To set a robot's waist to zero, the fitter lines up the turret with a scribed line on the base. The turret needs a pointer for this that can be seen from outside.

Take the underside of the turret's table as z = 0 and the waist axis as x = y = 0.
- The table has two blind M5 threads at x = ±22, y = -137.
- The reducer's case, 125 mm in radius, turns with the table just inboard. A line scribed down it at x = 0, y = -125 ends 3 mm above the base's line.
- The base's line lies at x = 0, z = -68, and runs out to y = -150.
- A stop pin on the base passes under the table at a radius of 129 to 151 mm. Its top is at z = -22, and the pointer must never touch it.

It carries no load, but shouldn't bend when someone brushes past. One per robot, 1,000 a year.

The stop pin sets the depth. A flange that hangs 18 mm below the table passes 4 mm over the pin, and that is as near to the line as a pointer in the pin's path can safely come. Beyond the pin's 151 mm it could hang lower, but there it would stick out past the table's edge and be knocked.

The part is an angle in 2 mm DC01, 60 mm wide, laser cut and folded once. Its flat leg lies under the table from y = -128, 3 mm clear of the reducer's case. The flange's outer face stands at y = -150, level with the end of the base's line, so the fitter sees both.

A V notch, 4 wide and 4 deep, is cut in the flange's lower edge at x = 0. The laser cuts it in the same pass as the 5.5 mm screw holes, so notch and holes keep their places to each other. It stands 50 mm above the line: the eye must be square to it. It is when the notch stands over the line on the reducer's case; that line is then read against the base's, 3 mm below.

Powder coat keeps rust off.

CAD program (OpenSCAD, mm):

```openscad
// J1 zero plate. Here z counts from the underside of the robot's foot, so the underside of the table is at z = 318, not 0.

$fn = 96;
eps = 0.1;

CLEARANCE = 5.5;  // M5

TABLE_Z = 318;
thickness = 2;
width = 60;
corner_r = 3;
panel_end = -128;
bend_y = -146;
bend_z = TABLE_Z - 2 * thickness;  // the bend's axis, for an inner radius of one thickness
flange_end = bend_z - 14;
notch_width = 4;
notch_depth = 4;
screw_x = 22;
screw_y = -137;

function arc(centre, r, from, to, steps = 24) =
    [for (i = [0 : steps])
        let (a = from + (to - from) * i / steps)
        centre + r * [cos(a), sin(a)]];

// The bent sheet seen along x.
module section() {
    polygon(concat(
        [[panel_end, TABLE_Z]],
        arc([bend_y, bend_z], 2 * thickness, 90, 180),
        [[bend_y - 2 * thickness, flange_end],
         [bend_y - thickness, flange_end]],
        arc([bend_y, bend_z], thickness, 180, 90),
        [[panel_end, TABLE_Z - thickness]]
    ));
}

// What a round corner at the origin takes from a sheet that lies toward +x and +y.
module corner() {
    polygon(concat(
        [[-eps, corner_r], [-eps, -eps], [corner_r, -eps]],
        arc([corner_r, corner_r], corner_r, 270, 180)
    ));
}

module notch() {
    half = notch_width / 2;
    spread = eps * half / notch_depth;
    polygon([[-half - spread, -eps], [half + spread, -eps], [0, notch_depth]]);
}

difference() {
    rotate([90, 0, 90])
        linear_extrude(width, center = true) section();

    // panel's corners
    translate([0, 0, TABLE_Z - thickness - eps])
        linear_extrude(thickness + 2 * eps) {
            translate([-width / 2, panel_end]) rotate(-90) corner();
            translate([width / 2, panel_end]) rotate(180) corner();
        }

    // flange's corners and notch
    translate([0, bend_y - thickness + eps, 0])
        rotate([90, 0, 0])
            linear_extrude(thickness + 2 * eps) {
                translate([-width / 2, flange_end]) corner();
                translate([width / 2, flange_end]) rotate(90) corner();
                translate([0, flange_end]) notch();  // lines up with the lines on the reducer's case and the base
            }

    // into the table's two M5 threads
    for (x = [-screw_x, screw_x])
        translate([x, screw_y, TABLE_Z - thickness - eps])
            cylinder(d = CLEARANCE, h = thickness + 2 * eps);
}
```
